Design the push button that locks the lid of a pool cleaner. One finger presses it into the domed lid, and it must release the body at once. Sizes are from its pivot, a 3 mm cross pin.

- The pin sits in a bracket whose cheeks stand 16.9 mm apart. The bracket's back wall is 5.3 mm behind the pin.
- The body has a window 21 mm wide in a 2.8 mm wall. Its top edge begins 19.3 mm ahead and 51 mm below, and rises forward at 27°.
- A spring, 6 mm across, 0.6 mm wire, 28 mm free, pushes from the back wall 25 mm below the pin.
- The lid's opening is a shield about 56 mm wide, on its middle line from 6 to 28 mm ahead. The dome there rises from 19 mm below the pin to 12 above.
- The lid's seal pushes up with 15 N; a pull on the lid must not open it.
- Wet fingers, sun, chlorine. 60,000 a year.

Face, lever and hook become one acetal moulding, which slides well on the pin and on the window's edge. It must be a UV-stabilised copolymer: plain acetal chalks and cracks in the sun, and chlorine attacks the homopolymer sooner.

The hook reaches 5.2 mm forward from its leg and overlaps the wall fully. Its top follows the window's 27°, with 0.5 mm of play. The line from pin to hook leans only about 22°, so the face is undercut by some 5° and a pull on the lid draws the hook in. A slope under the hook pushes it back when the lid is closed.

Pressing turns the part by 7°. The hook lies 50 mm below the pin and so moves back 50 × sin 7° = 6 mm, clear of the wall. Two cheeks, 3 mm thick in front and 2.5 mm at the pin, carry the 3.25 mm pivot hole and meet the bracket's wall at both ends of travel. A stub centres the spring.

The face stands 1 mm proud of the dome with 0.8 mm of clearance all round. Three ribs in a sunk field give a wet finger grip.

CAD program (CadQuery, mm):

```python
"""Button, drawn in its place on the cleaner: x across, y rearward from the front axle, z up from the floor. The pivot lies at y = -2, z = 238."""

import math
import cadquery as cq

LATCH_AT, LATCH_TRAVEL = (-2, 238), 7
LID = [(-105, 182, 8, 106, 5, 150, 0.9), (-75, 198.5, 8, 101, 7, 151, 0.9), (-44, 214, 8, 97, 8, 153, 1), (-28, 221.5, 7.5, 97, 8, 154, 1.2), (-8, 230, 7, 98, 6, 154, 1.5),
       (15, 238.5, 6.5, 100, 4.5, 154, 1.8), (50, 249, 6, 104, 3, 153, 2), (110, 258.5, 5.5, 108, 2.5, 151, 2), (180, 263, 6, 112, 1.5, 149, 1.7),
       (250, 265, 8, 114, 0.5, 144, 1.3), (295, 263, 9, 114, 0, 138, 1.1), (350, 256, 9, 114, 0, 130, 1)]
DOME = [(-38, 198, 12), (-34, 209.5, 16.5), (-29, 221, 21), (-20, 236, 28), (-9, 249.5, 34), (5, 260, 41), (25, 268.5, 48), (55, 275, 55), (110, 279, 63), (180, 278.5, 70),
        (250, 272, 74), (305, 252, 74)]
SHOULDER_R = 9
LID_TAIL = 324
BUTTON = [(0, -9), (13, -8.4), (23, -6.6), (27, -8), (25, -14), (19, -21.5), (10, -27.3), (0, -29.3)]  # x, y
BUTTON_FIELD = [(0, 247), (11, 246.3), (18.5, 244), (19.5, 240.5), (15, 234), (7.5, 228), (0, 226.5)]  # x, z of its ribbed field
BUTTON_RIBS = [(14, 241.5), (11, 236.6), (6.5, 231.7)]  # half length, z
CATCH_Z, HOOK_RAKE = 187, 27  # top of the window that the latch hooks into; 5 degrees past square to the line from the latch's pin, so that a pull draws the hook in
HOOK_L, HOOK_PLAY = 5.2, 0.5
LATCH_WALL, LATCH_LEG, SPRING_Z, SPRING = 3.3, -19.5, 213, (6, 0.6, 28)  # outer diameter, wire, free length
BUTTON_SHELF = 216.3
BUTTON_EDGE = [(-27.5, 217.2), (-22, 222.5), (-11, 230), (-6, 237), (-6, 217.2)]  # y, z: blunts its lower edge


def tan(degrees):
    return math.tan(math.radians(degrees))


def row_at(rows, t):
    """The row at t, on smooth curves through the given rows."""
    k = min(max(sum(r[0] <= t for r in rows) - 1, 0), len(rows) - 2)
    a, b = rows[k], rows[k + 1]
    h, s = b[0] - a[0], (t - a[0]) / (b[0] - a[0])

    def slope(i, j):
        p, q, r = rows[max(i - 1, 0)], rows[i], rows[min(i + 1, len(rows) - 1)]
        if p is q or q is r:
            return (r[j] - p[j]) / (r[0] - p[0])
        return ((q[j] - p[j]) / (q[0] - p[0]) * (r[0] - q[0]) + (r[j] - q[j]) / (r[0] - q[0]) * (q[0] - p[0])) / (r[0] - p[0])

    return [(1 + 2 * s) * (1 - s) ** 2 * a[j] + s * (1 - s) ** 2 * h * slope(k, j) + s * s * (3 - 2 * s) * b[j] + s * s * (s - 1) * h * slope(k + 1, j)
            for j in range(1, len(a))]


def blend(a, b, radius):
    """The greater of two heights, with a fillet where they cross."""
    return (a + b + math.hypot(a - b, radius)) / 2


def mirrored(half):
    """Both halves of an outline that ends on the centre line."""
    return [*half, *[(-p[0], *p[1:]) for p in half[-2::-1]]]


def sunk(grid, depth):
    """A net of plane sections, moved behind its surface by a wall."""
    out = []
    for i, row in enumerate(grid):
        plane = (row[len(row) // 3] - row[0]).cross(row[2 * len(row) // 3] - row[0]).normalized()
        out.append([])
        for j, p in enumerate(row):
            before, after = row[max(j - 1, 0)], row[min(j + 1, len(row) - 1)]
            across = (after - p).normalized() + (p - before).normalized() if 0 < j < len(row) - 1 else after - before
            normal = across.cross(grid[min(i + 1, len(grid) - 1)][j] - grid[max(i - 1, 0)][j]).normalized()
            flat = normal - plane * normal.dot(plane)
            out[-1].append(p - flat * (depth / max(flat.Length, 0.45) / flat.Length))
    return out


def lofted(grid, floor):
    """A solid through rows of points: open curves, closed by corners at the floor's height."""
    run = [0]
    for j in range(1, len(grid[0])):
        run.append(run[-1] + sum((row[j] - row[j - 1]).Length for row in grid) / len(grid))
    wires = []
    for row in grid:
        corners = [row[-1], *[cq.Vector(p.x, p.y, floor) for p in (row[-1], row[0])], row[0]]
        sides = [cq.Edge.makeLine(a, b) for a, b in zip(corners, corners[1:])]
        wires.append(cq.Wire.assembleEdges([cq.Edge.makeSpline(row, parameters=run), *sides]))
    return cq.Solid.makeLoft(wires)


def lid_height(x, y):
    """The lid's panel beside the dome: sunk between its creases, rolled over at shoulders and tail."""
    crown, fall, crease, step, shoulder, steep = row_at(LID, y)
    roll = steep * blend(abs(x) - shoulder + 4, 0, SHOULDER_R) + blend(y - LID_TAIL + 16 * (x / 120) ** 2 + 3, 0, SHOULDER_R)
    return crown - fall * (x / 135) ** 2 - step * (1.5 - 0.5 * (x / crease) ** 2) * (1 - math.tanh((abs(x) - crease) / 3)) / 2 - roll


def dome(depth):
    grid = []
    for y in (-38, -34, -29, -22, -14, -5, 6, 20, 38, 60, 90, 130, 175, 220, 265, 305):
        top, w = row_at(DOME, y)
        h = blend(top - lid_height(w, y), 7, 3)
        half = [(1.08 * w + 4, top - h - 10), (w, top - h), (0.92 * w, top - 0.66 * h), (0.72 * w, top - 0.28 * h), (0.4 * w, top - 0.065 * h), (0, top)]
        grid.append([cq.Vector(-x, y, z) for x, z in mirrored(half)])
    return lofted(sunk(grid, depth), 150)


def hook_z(y):
    """The height at y of the top edge of the window in the body's wall."""
    return CATCH_Z + (LATCH_LEG - 1.8 - y) * tan(HOOK_RAKE)


def shield(plane, half, start, end):
    """A smooth closed outline that starts on the centre line, drawn from start to end along the plane's normal."""
    return cq.Workplane(plane).workplane(offset=start).spline(mirrored(half), tangents=[(1, 0), (1, 0)], makeWire=True).extrude(end - start)


y, z = LATCH_AT
turn = math.radians(-LATCH_TRAVEL)
arm, drop = LATCH_WALL - y, -13
stop = (y + arm * math.cos(turn) - drop * math.sin(turn), z + arm * math.sin(turn) + drop * math.cos(turn))  # meets the bracket when the button is down
back, shelf = LATCH_LEG + 2.5, BUTTON_SHELF + 2.4
cheek = [(back - 1, CATCH_Z - 1), (back + 1, CATCH_Z - 1), (-8, 212), stop, (LATCH_WALL - 1.4, z - 1), (LATCH_WALL, z + 4), (LATCH_WALL, z + 6.5), (-11.5, z + 7),
         (-19, 234), (-27, shelf + 1), (-27, shelf - 1), (back - 1, shelf - 1)]
leg = [(back, shelf), (-27.8, shelf + 0.1), (-27.8, BUTTON_SHELF + 0.1), (LATCH_LEG, BUTTON_SHELF), *[(at, hook_z(at) - HOOK_PLAY) for at in (LATCH_LEG, LATCH_LEG - HOOK_L)],
       (LATCH_LEG - HOOK_L, CATCH_Z - 2.4), (back - 1.4, CATCH_Z - 8), (back, CATCH_Z - 8)]

button = (
    shield("XY", BUTTON, BUTTON_SHELF + 1, 260)
    .intersect(cq.Workplane(obj=dome(-1)))
    .cut(cq.Workplane(obj=dome(3.2)))
    .cut(cq.Workplane("YZ").polyline(BUTTON_EDGE).close().extrude(40, both=True))
    .cut(shield("XZ", BUTTON_FIELD, 0, 40).cut(cq.Workplane(obj=dome(0.3))))
)

# ribs across the field
skin = dome(1)
for w, h in BUTTON_RIBS:
    points = []
    for x in (-w, 0, w):
        inside = cq.Edge.makeLine(cq.Vector(x, -60, h), cq.Vector(x, 60, h)).intersect(skin)
        points.append(min((v.Center() for v in inside.Vertices()), key=lambda p: p.y))
    rib = cq.Edge.makeThreePointArc(*points)
    button = button.union(cq.Workplane(cq.Plane(origin=rib.startPoint(), normal=rib.tangentAt(0))).circle(1.7).sweep(rib))

# cheeks, which thin out rearward, and the leg with its hook
slab = cq.Workplane("ZX", origin=(0, -28, 0)).center(215, 6.9).rect(90, 3).extrude(36, taper=0.55)
cheeks = cq.Workplane("YZ").polyline(cheek).close().extrude(9).intersect(slab)
button = button.union(cheeks).union(cheeks.mirror("YZ"))
button = button.union(cq.Workplane("YZ").polyline(leg).close().extrude(8.5, both=True))

# spring post and pivot hole
post_r = (SPRING[0] - 1.6) / 2
post = cq.Solid.makeCone(post_r, post_r - 5 * tan(5), 5, cq.Vector(0, back - 0.5, SPRING_Z), cq.Vector(0, 1, 0))
button = button.union(cq.Workplane(obj=post))
button = button.cut(cq.Workplane("YZ").moveTo(*LATCH_AT).circle(3.25 / 2).extrude(10, both=True))

result = button
```
